We need the last piece of a robot's wrist, the one that tools bolt to. The face must follow ISO 9409-1-40-4-M6: 50 mm across, four M6 on a 40 mm circle, a 25 H7 recess and a 6 H7 dowel hole on the same circle.

Take the front of the last bearing's inner ring as zero. The tool face lies 21 mm ahead of it. The bearing is 20 × 37 × 9 and sealed, and only its inner ring turns with you. The output shaft is 16 mm, ends at 10.7 mm, and has a 5 × 5 × 8 key starting at 1 mm and an M6 thread in its end, for a screw with a washer 23 mm across and 2 mm thick.

The payload is 5 kg, and peak torque is 12 N m. Tools have a spigot 4 mm long. Fitters need a zero mark on the rim, opposite the dowel. 1,500 a year, amid welding spatter.

Tools will be bolted on and off for years, so the threads and recess are cut in tempered 42CrMo4, turned from bar.

At the back, a 25 mm collar stands 2 mm proud. It presses on the bearing's inner ring and keeps the 50 mm disc off the parts that stand still.

The 16 mm bore is broached for the key and ends at 11 mm, 0.3 mm beyond the shaft. The washer therefore bears on the flange, and the screw draws it firmly against the bearing.

From there the 25 mm recess runs 10 mm to the face. Washer and button head take 5.3 mm, and the tool's spigot 4 mm, so they do not meet.

The M6 threads are 12 mm deep and blind, so nothing comes through them into the gap behind. That gap is 2 mm wide and open all round the rim, so spatter and dirt can still get in there, and only the bearing's own seal keeps them from its balls. The zero mark is engraved in the rim.

CAD program (CadQuery, mm):

```python
"""Tool flange. z runs forward along the output shaft: the brief's zero, the front of the bearing's inner ring, is at z = 64, and the tool face at z = 85."""

from math import radians, tan
import cadquery as cq

WRIST = 85
TILT_NOSE = 64
PITCH = 1  # M6
LEAD_IN = 0.5
POINT = 2 * 70  # of the drills, in degrees

TICK_W, TICK_L, TICK_DEEP = 1.5, 5, 0.5

# A parallel key to DIN 6885, on +x of its shaft
KEY_SHAFT, KEY_WIDTH, KEY_HEIGHT, KEY_SUNK = 16, 5, 5, 3
KEY_ROOF = KEY_SHAFT / 2 - KEY_SUNK + KEY_HEIGHT + 0.3

NOSE_R, FLANGE_R = 25 / 2, 50 / 2
BORE_R, RECESS_R = 16 / 2, 25 / 2
SHOULDER, RECESS_FLOOR = TILT_NOSE + 2, 75


def drilled(*profile):
    """A round cutter that goes down from the tool face, from (radius, depth) corners, with a drill point at its end."""
    r, depth = profile[-1]
    tip = depth + r * tan(radians(90 - POINT / 2))
    corners = [(0, 0), *profile, (0, tip)]
    return (
        cq.Workplane("XZ")
        .polyline([(x, WRIST - d) for x, d in corners])
        .close()
        .revolve(360, (0, 0, 0), (0, 1, 0))
    )


# Outside and bore, with every outer edge chamfered
piece = (
    cq.Workplane("XZ")
    .polyline(
        [
            (NOSE_R - LEAD_IN, TILT_NOSE),
            (NOSE_R, TILT_NOSE + LEAD_IN),
            (NOSE_R, SHOULDER),
            (FLANGE_R - LEAD_IN, SHOULDER),
            (FLANGE_R, SHOULDER + LEAD_IN),
            (FLANGE_R, WRIST - LEAD_IN),
            (FLANGE_R - LEAD_IN, WRIST),
            (RECESS_R + LEAD_IN, WRIST),
            (RECESS_R, WRIST - LEAD_IN),
            (RECESS_R, RECESS_FLOOR),
            (BORE_R + LEAD_IN, RECESS_FLOOR),
            (BORE_R, RECESS_FLOOR - LEAD_IN),
            (BORE_R, TILT_NOSE + LEAD_IN),
            (BORE_R + LEAD_IN, TILT_NOSE),
        ]
    )
    .close()
    .revolve(360, (0, 0, 0), (0, 1, 0))
)

# Tool bolts; blind threads end in their tap drill
core = 3 - PITCH / 2
bolt = drilled((3, 0), (3, 12), (core, 12), (core, 12 + 2 * PITCH)).translate((20, 0, 0))
for angle in (45, 135, 225, 315):
    piece = piece.cut(bolt.rotate((0, 0, 0), (0, 0, 1), angle))

# Tool dowel, reamed
dowel = drilled((3, 0), (3, 7), (2.9, 7), (2.9, 8)).translate((0, 20, 0))
piece = piece.cut(dowel)

# Sync mark, engraved in the rim
tick = (
    cq.Workplane(cq.Plane((0, -FLANGE_R + TICK_DEEP, TILT_NOSE + 6), (0, 0, 1), (0, -1, 0)))
    .slot2D(TICK_L + TICK_W, TICK_W)
    .extrude(3 * TICK_DEEP)
)
piece = piece.cut(tick)

# Keyway
keyway = cq.Workplane("XY", origin=(KEY_ROOF / 2, 0, 65)).rect(KEY_ROOF, KEY_WIDTH).extrude(60, both=True)
piece = piece.cut(keyway)

result = piece
```
